- Closes the round pocket over a pin's head on the side of a robot's link arm, so that dirt doesn't collect there.
- Datum: outer face of the pin's head, 72 mm across; the pocket round it is 78.2 mm in diameter.
- The arm's surface slopes at 35° across the pocket and lies 37 mm above the datum on the pin's axis. The cap should follow it.
- Two M6 screw heads, 10 mm across and 6 mm high, stand on the datum face, 30 mm either side of the axis, across the slope.
- Fixing: two M5 threads in the head, 11 mm either side of the axis, in line with the slope.
- It carries no load but moves with the arm.
- Needed: 800 a year.

With no load to carry, this is a plug, and the cheapest plug is a length of bar. Black acetal rod of 76.2 mm leaves 1 mm all round in the pocket and needs no turning or paint. It weighs about 0.23 kg, where steel would weigh 1.3.

- One end is sawn square and the other at 35°, 37 mm high on the axis, so the cap lies flush with the arm.
- Two blind holes below, 12 mm wide and 8 mm deep, clear the M6 heads.
- The M5 screws sit in counterbores at 22 and 37 mm height, because the roof slopes. The heads are sunk to within 1 mm. Screws of 30 and 45 mm then both reach 8 mm into the pin.

The part in build123d (millimetres):

```python
"""Pin cap."""

import math
from collections import namedtuple
from build123d import *

STOCK, DRAFT = 3, 1.5  # on machined faces; degrees on walls that the pattern forms
CLEARANCE = {3: 3.4, 4: 4.5, 5: 5.5, 6: 6.6, 8: 9, 10: 11, 12: 13.5, 14: 15.5, 16: 17.5, 24: 25}
PITCH = {3: 0.5, 4: 0.7, 5: 0.8, 6: 1, 8: 1.25, 10: 1.5, 12: 1.75, 14: 2, 16: 2, 18: 2.5, 20: 2.5, 24: 3}
TAP_DRILL = {3: 2.5, 4: 3.3, 5: 4.2, 6: 5, 8: 6.8, 10: 8.5, 12: 10.2, 14: 12, 16: 14, 18: 15.5, 20: 17.5, 24: 21}
X, Y, Z = Vector(1, 0, 0), Vector(0, 1, 0), Vector(0, 0, 1)
ADD, CUT = Mode.ADD, Mode.SUBTRACT


def facing(at, way, along=None):
    """A work plane at a point, looking out along way."""
    way = Vector(way)
    return Plane(origin=at, z_dir=way, x_dir=along or (Y if abs(way.X) > 0.999 else X - way * way.X / way.length ** 2))


def back(plane, z=0):
    """The plane at height z of another, looking the other way."""
    return Plane(origin=plane.from_local_coords((0, 0, z)), x_dir=plane.x_dir, z_dir=-plane.z_dir)


def pair(apart):
    return [(-apart / 2, 0), (apart / 2, 0)]


def lean(height, draft=DRAFT):
    """How much wider a drafted feature is at its root."""
    return 2 * height * math.tan(math.radians(draft))


def rod(d, z0, z1, plane=Plane.XY, mode=ADD, spots=((0, 0),), edge=0, draft=0):
    """Cylinders square to a plane, with draft or rounded edges if asked."""
    with BuildPart() as one:
        with BuildSketch(Plane.XY.offset(z0)):
            Circle((d + lean(z1 - z0, draft)) / 2)
        extrude(amount=z1 - z0, taper=draft)
        if edge:
            fillet(one.edges().filter_by(GeomType.CIRCLE), edge)
    add([plane.location * Pos(*spot) * one.part for spot in spots], mode=mode)


def revolved(profile):
    """A solid of revolution about z, from (diameter, z) corners; a third number rounds that corner."""
    with BuildPart() as solid:
        with BuildSketch(Plane.XZ) as half:
            Polygon(*[(c[0] / 2, c[1]) for c in profile], align=None)
            for d, z, radius in (c for c in profile if len(c) == 3):
                fillet(half.vertices().sort_by_distance((d / 2, z))[0], radius)
        revolve(axis=Axis.Z)
    return solid.part


Seat = namedtuple("Seat", "plane d rise cored lead bored", defaults=(0, 0, False))  # a round face or bore: its height, the cast hole in it, its lead-in; bored to IT6
Groove = namedtuple("Groove", "plane d width")  # in a bore, from the plane outward
Pad = namedtuple("Pad", "plane length width rise")  # a flat with round ends
Flank = namedtuple("Flank", "plane length rise")  # an upright face along the plane's x, with the stock on its +y side
Holes = namedtuple("Holes", "plane spots d depth kind pitch", defaults=("drill", None))  # drill, tap, ream or spot (face); depth at the full size; pitch if fine


def drilling(holes):
    """The drill's size and its depth at full diameter."""
    if holes.kind == "tap":
        return holes.d - holes.pitch if holes.pitch else TAP_DRILL[holes.d], holes.depth + 3 * (holes.pitch or PITCH[holes.d])
    return (holes.d - (0.5 if holes.d > 13 else 0.2), holes.depth + 2) if holes.kind == "ream" else (holes.d, holes.depth)


def machine(features):
    """Cuts faces, seats and holes from the part in hand."""
    faces, taps, drills = [], [], []
    for f in features:
        if isinstance(f, Seat):
            mouth = [(f.d, f.rise - f.lead), (f.d + 2 * f.lead, f.rise)] if f.lead else [(f.d, f.rise)]
            faces.append(f.plane.location * revolved([(0, 0), (f.d, 0), *mouth, (0, f.rise)]))
        elif isinstance(f, Groove):
            faces.append(Solid.make_cylinder(f.d / 2, f.width, f.plane))
        elif isinstance(f, Flank):
            faces.append(f.plane.location * Pos(-f.length / 2, 0) * Solid.make_box(f.length, STOCK + 1, f.rise))
        elif isinstance(f, Pad):
            with BuildSketch(f.plane) as flat:
                SlotOverall(f.length, f.width)
            faces.append(extrude(flat.sketch, amount=f.rise, dir=f.plane.z_dir, mode=Mode.PRIVATE))
        else:
            d, depth = drilling(f)
            step = [(f.d, -f.depth), (d, -f.depth)] if d < f.d else []
            hole = revolved([(0, 1), (f.d, 1), *step, (d, -depth), (0, -depth - 0.3 * d * (f.kind != "spot"))])
            (taps if f.kind == "tap" else drills).extend(f.plane.location * Pos(*spot) * hole for spot in f.spots)
    for cutters in (faces, taps, drills):
        if cutters:
            add(cutters, mode=CUT)


PIN_SCREWS = 60
PIN_CAP, PIN_CAP_HEIGHT, PIN_CAP_SLOPE = 76.2, 37, 35  # diameter, height on the axis and slope in degrees: flush with the arm
PIN_CAP_SCREWS = [(-11, 22, 30), (11, 37, 45)]  # y, height of the seat, length
PIN_CAP_JIG = [Holes(back(Plane.XY), pair(PIN_SCREWS), 12, 8)]  # room for the screws' heads
PIN_CAP_CUTS = [cut for y, z, _ in PIN_CAP_SCREWS for cut in (Seat(facing((0, y, z), Z), 13.5, 14), Holes(Plane.XY.offset(z), [(0, y)], CLEARANCE[5], z + 0.5))]

with BuildPart() as cap:
    rod(PIN_CAP, 0, 2 * PIN_CAP_HEIGHT)
    split(bisect_by=Plane(Pos(0, 0, PIN_CAP_HEIGHT) * Rot(PIN_CAP_SLOPE, 0, 0)), keep=Keep.BOTTOM)
    machine(PIN_CAP_CUTS + PIN_CAP_JIG)

result = cap.part
```
